This part closes the inner end of a drone's tubular arm and carries its electrical contacts into the hub. Datum: mating face, z toward the tube; seen from the tube, x right, y up.

- Carbon tube, 20 mm outside, 18 inside, starts at z = 9.
- Socket: a hood 18.15 mm across and 7.5 deep, with two keys of 2.5 mm radius centred on an 18 mm circle at −50° and 130°.
- Five female contacts, flush with the face: 4.5 mm bodies at (0, 0) and (±5.6, 0), 2.8 mm at (0, ±5.6). Each has a 7 mm collar, then a 1.5 mm neck and a barb 0.3 mm larger than the neck's bore. Wires leave into the tube.
- Plugging must not shift the contacts.
- The arm is pushed in by feel, through two loosened 20 mm clamps that may sag; their bores have a 0.5 mm chamfer on the side where it enters.
- Twist up to 8 N m.
- 90 a year, plus spares.

Most of the shape is round, so it is turned from nylon bar; the keyways and bores follow on the mill. Nylon insulates the contacts from the carbon tube and lets their barbs snap in.

The nose is 18 mm across and 7.8 mm long, 0.3 more than the hood is deep, so it reaches the bottom. Its tip narrows over 1.4 mm at 30° to find the hood by feel. That leaves only 0.3 mm of wall beside the outer bores at the very tip.

Behind the nose a 19.8 mm flange stops against the tube's end. Its 0.7 mm chamfer, with the clamps' own, lifts the sagging clamps onto the tube. A 17.8 mm spigot goes 14 mm into the tube, with 0.1 mm all round for adhesive.

Each bore has a 1.5 mm waist: the contact's collar stops on it and the barb locks behind. At a pitch of 5.6 mm, 1 mm of nylon stays between the larger bores.

The part in FreeCAD (millimetres):

```python
"""Arm plug."""

import FreeCAD as App
import Part
from FreeCAD import Vector
from math import acos, cos, degrees, radians, sin, tan

SPINS = [(-1) ** (k + 1) for k in range(6)]  # -1 is clockwise from above; the other three arms carry the legs
CHAMFER = 0.5  # lead-ins
TUBE_D = 20
TUBE_WALL = 1
NOSE_D = 18
NOSE_L = 7.8
NOSE_LEAD_IN = 1.4
NOSE_TAPER = 30
KEY_R, KEY_BLEND, KEY_ANGLE = 2.6, 1.3, 50  # seen from the tube, the two keys are turned clockwise from the row of phases on clockwise arms, and the other way on leg arms
PLUG_FLANGE_D, PLUG_FLANGE_CHAMFER, PLUG_SHOULDER, PLUG_LENGTH = 19.8, 0.7, 9, 23
PLUG_SPIGOT_D = TUBE_D - 2 * TUBE_WALL - 0.2
CONTACT_PITCH, SEAT_PLAY = 5.6, 0.1
PHASE_BODY = 4.5
LAMP_BODY = 2.8
SLEEVE_COLLAR = 7
WAIST_L, BARB = 1.5, 0.3  # a contact's collar stops on the waist of its bore, and its barb, so much larger, snaps in behind it
PHASE_SPOTS = [(k * CONTACT_PITCH, 0) for k in (-1, 0, 1)]
LAMP_SPOTS = [(0, k * CONTACT_PITCH) for k in (-1, 1)]
CONTACTS = ((PHASE_SPOTS, PHASE_BODY), (LAMP_SPOTS, LAMP_BODY))


def polar(radius, angle):
    return Vector(radius * cos(radians(angle)), radius * sin(radians(angle)), 0)


def keyed_round(spin, play=0):
    """The section of a plug's nose, or with play that of its hood. Its two keyways lie opposite each other, so that it mates either way up."""
    radius = (NOSE_D + play) / 2
    key_r = KEY_R - play / 2
    blend = KEY_BLEND + play / 2
    key_at = NOSE_D / 2
    blend_at = radius - blend
    gap = key_r + blend  # between the centres of a keyway and its blends
    swing = degrees(acos((key_at ** 2 + blend_at ** 2 - gap ** 2) / (2 * key_at * blend_at)))

    def blend_points(key, angle):
        """A blend's ends on the round and on the keyway, and its middle."""
        centre = polar(blend_at, angle)
        outer = polar(radius, angle)
        inner = key + (centre - key) * (key_r / gap)
        middle = (outer - centre) + (inner - centre)
        middle.normalize()
        return outer, centre + middle * blend, inner

    edges = []
    for angle in (spin * KEY_ANGLE, spin * KEY_ANGLE + 180):
        key = polar(key_at, angle)
        outer1, middle1, inner1 = blend_points(key, angle - swing)
        outer2, middle2, inner2 = blend_points(key, angle + swing)
        edges += [
            Part.Arc(outer1, middle1, inner1).toShape(),
            Part.Arc(inner1, polar(key_at - key_r, angle), inner2).toShape(),
            Part.Arc(inner2, middle2, outer2).toShape(),
            Part.Arc(outer2, polar(radius, angle + 90), polar(radius, angle + 180 - swing)).toShape(),
        ]
    return Part.Wire(edges)


def contact_bores(collar, length):
    """The five bores, from a mating face at z = 0. Each has a waist, which holds its contact against the push and the pull of plugging."""
    bores = []
    for spots, body in CONTACTS:
        for x, y in spots:
            bores.append(Part.makeCylinder((body + SEAT_PLAY) / 2, collar, Vector(x, y, 0)))
            bores.append(Part.makeCylinder((body - BARB) / 2, length, Vector(x, y, 0)))
            bores.append(Part.makeCylinder((body + SEAT_PLAY) / 2, length - collar - WAIST_L, Vector(x, y, collar + WAIST_L)))
    return bores[0].multiFuse(bores[1:])


spin = SPINS[0]

flange = Part.makeCylinder(PLUG_FLANGE_D / 2, PLUG_SHOULDER - NOSE_L, Vector(0, 0, NOSE_L))
flange_edge = min(flange.Edges, key=lambda e: e.CenterOfMass.z)
flange = flange.makeChamfer(PLUG_FLANGE_CHAMFER, [flange_edge])  # lifts the slack clamps onto the tube

spigot = Part.makeCylinder(PLUG_SPIGOT_D / 2, PLUG_LENGTH - NOSE_L, Vector(0, 0, NOSE_L))
spigot_edge = max(spigot.Edges, key=lambda e: e.CenterOfMass.z)
spigot = spigot.makeChamfer(CHAMFER, [spigot_edge])

tip = keyed_round(spin, -2 * NOSE_LEAD_IN * tan(radians(NOSE_TAPER)))
section = keyed_round(spin).translated(Vector(0, 0, NOSE_LEAD_IN))
lead_in = Part.makeLoft([tip, section], True, True)
nose = Part.Face(section).extrude(Vector(0, 0, NOSE_L - NOSE_LEAD_IN))

plug = flange.multiFuse([spigot, nose, lead_in]).removeSplitter()
bores = contact_bores(SLEEVE_COLLAR, PLUG_LENGTH)

result = plug.cut(bores)
Part.show(result)
```
